An action camera of up to 50 g rides on the roof of our quadcopter, and this part holds it at an angle the pilot can change by hand.

The camera has two prongs, each 3 mm thick with a 15 mm round end and 3.2 mm apart, and an M5 thumb screw with a plain hexagon nut. The nut must stay in place when the screw is out.

The roof is flat. M2 screws are available at (±12.75, -36) and (±10, -7), with x from the centre line and y aft from frame zero. Ahead of y = -27.7 the roof is open between x = ±9.8 for another camera that looks up; leave at least the middle 18 mm of that opening free. The battery's pad starts at y = -3.7.

At 9 g the camera loads the part with 4.5 N in any direction. Outdoors, 300 a year, no budget for moulds.

Fingers, nut pocket and base in one piece would need a mould with side cores. At 300 a year I print it in PA12 powder instead, which is tough and has no weak layers across the fingers.

Three fingers, 3 mm thick with 3.2 mm gaps, take the prongs. The hinge is 13.3 mm up, so the 7.5 mm prong ends swing clear of the 2 mm base. Taking 4.5 N sideways at the hinge on one finger gives 4.5 x 11.3 / 22.5 = 2.3 MPa. Drawing an outer finger in by its 0.2 mm of play takes about 24 N, so the thumb screw clamps by friction.

A boss on one outer finger makes room for a nut pocket 3.5 mm deep. Three crush ribs in it grip the nut. The base has two legs, 18.8 mm apart, that leave the view open and reach the front screws, and a low rib runs along each.

CAD program (build123d, mm):

```python
"""Action camera mount. Three fingers on a base with two legs; the -x finger holds the M5 nut."""

import math
from build123d import *

PRINT_T = 2                         # battery pad, base of the camera mount
SOFT_EDGE = 0.4                     # top edges of the printed fittings
M2_CLEAR = 2.2
GRIP, GRIP_RIB_R = 0.15, 0.6
LEAD_IN, LEAD_LAND = 0.5, 0.05      # the lead-in cone's radius shrinks by the first over twice that depth; the second is the height of rib left at the mouth
NOSE_POST = (12.75, -36)
MOUNT_BOLT = (10, -7)
FINGER_T, FINGER_GAP, FINGER_R = 3, 3.2, 7.5
FINGER_PITCH = FINGER_T + FINGER_GAP
FINGER_EDGE, FINGER_ROOT = 0.7, 0.5
HINGE_Y, HINGE_H = -17.5, 13.3
HINGE_D = 5.5
NUT_BOSS, NUT_BOSS_R, SCREW_BOSS, SCREW_BOSS_R = 2.3, 5.6, 0.9, 5
M5_NUT_AF = 7.8                     # the smallest ISO 4032 M5 nut, which crush ribs keep in its pocket
M5_POCKET_AF, M5_NUT_DEPTH = 8.3, 3.5
MOUNT_OUTLINE = [(9.4, -26.9, 7.5), (9.4, -38.3, 2.6), (15, -38.3, 2.4), (14.7, -32, 10), (12.1, -20.5, 25),
                 (12.1, -12, 15), (13.1, -7.5, 4), (12.6, -4, 2.2), (7.6, -4, 2), (5.5, -7.5, 3), (0, -9.3, 10)]
RIB_ENDS, RIB_W, RIB_H = ((11.9, -32.5), (8.4, -18)), 2.2, 0.6
UP = (Align.CENTER, Align.CENTER, Align.MIN)


def pair(*stations):
    """Each station on the -x side and on the +x side."""
    return [(way * x, y) for x, y in stations for way in (-1, 1)]


def both(half):
    """A whole outline from its +x half."""
    return half + [(-x, y, r) for x, y, r in reversed(half) if x]


def rounded(corners):
    """A sketch of straight sides with a radius at each corner (x, y, radius)."""
    if sum(a[0] * b[1] - b[0] * a[1] for a, b in zip(corners, corners[1:] + corners[:1])) < 0:
        corners = corners[::-1]
    with BuildSketch() as shape:
        Polygon(*[corner[:2] for corner in corners], align=None)
        for x, y, radius in corners:
            if radius:
                fillet(shape.vertices().sort_by_distance((x, y, 0))[0], radius)
    return shape.sketch


def rib(length):
    """A low ridge along x with sloping flanks."""
    with BuildPart() as ridge:
        with BuildSketch():
            SlotCenterToCenter(length, RIB_W)
        extrude(amount=RIB_H, taper=35)
    return ridge.part


side = FINGER_PITCH + FINGER_T / 2
with BuildPart() as piece:
    for x in (-FINGER_PITCH, 0, FINGER_PITCH):
        with BuildSketch(Plane.YZ.offset(x)):
            with Locations((HINGE_Y, HINGE_H)):
                Circle(FINGER_R)
                Rectangle(2 * FINGER_R, HINGE_H, align=(Align.CENTER, Align.MAX))
        extrude(amount=FINGER_T / 2, both=True)
    fillet([edge for face in piece.faces().filter_by(Axis.X) for edge in face.edges() if edge.center().Z > 0.1], FINGER_EDGE)
    for way, thick, radius in ((-1, NUT_BOSS, NUT_BOSS_R), (1, SCREW_BOSS, SCREW_BOSS_R)):
        with Locations(Plane((way * side, HINGE_Y, HINGE_H), z_dir=(way, 0, 0))):
            Cone(FINGER_R - FINGER_EDGE - 0.1, radius, thick, align=UP)
    with BuildSketch():
        add(rounded(both(MOUNT_OUTLINE)))
    extrude(amount=PRINT_T)
    deck = piece.faces().filter_by(Plane.XY).sort_by(Axis.Z)[-1]
    fillet([edge for wire in deck.inner_wires() for edge in wire.edges()], FINGER_ROOT)
    fillet(piece.faces().filter_by(Plane.XY).sort_by(Axis.Z)[-1].outer_wire().edges(), SOFT_EDGE)
    for way in (-1, 1):                             # ribs from the outer fingers down the legs
        tip, foot = (Vector(way * x, y, PRINT_T) for x, y in RIB_ENDS)
        with Locations(Pos((tip + foot) / 2) * Rot(0, 0, math.degrees(math.atan2((foot - tip).Y, (foot - tip).X)))):
            add(rib((foot - tip).length))
    with BuildSketch(Plane.YZ.offset(-side - NUT_BOSS)):
        with Locations((HINGE_Y, HINGE_H)):
            RegularPolygon(M5_POCKET_AF / 2, 6, major_radius=False, rotation=30)
            with PolarLocations(M5_NUT_AF / 2 - GRIP + GRIP_RIB_R, 3):
                Circle(GRIP_RIB_R, mode=Mode.SUBTRACT)
    extrude(amount=M5_NUT_DEPTH, mode=Mode.SUBTRACT)
    with Locations(Plane((-side - NUT_BOSS, HINGE_Y, HINGE_H), z_dir=(1, 0, 0))):      # lead-in on the ribs
        Cone(M5_POCKET_AF / 2 - LEAD_LAND, M5_POCKET_AF / 2 - LEAD_LAND - LEAD_IN, 2 * LEAD_IN, align=UP, mode=Mode.SUBTRACT)
    with BuildSketch(Plane.YZ):
        with Locations((HINGE_Y, HINGE_H)):
            Circle(HINGE_D / 2)
    extrude(amount=side + NUT_BOSS, both=True, mode=Mode.SUBTRACT)
    with Locations(*pair(NOSE_POST, MOUNT_BOLT)):
        Cylinder(M2_CLEAR / 2, PRINT_T, align=UP, mode=Mode.SUBTRACT)

result = piece.part
```
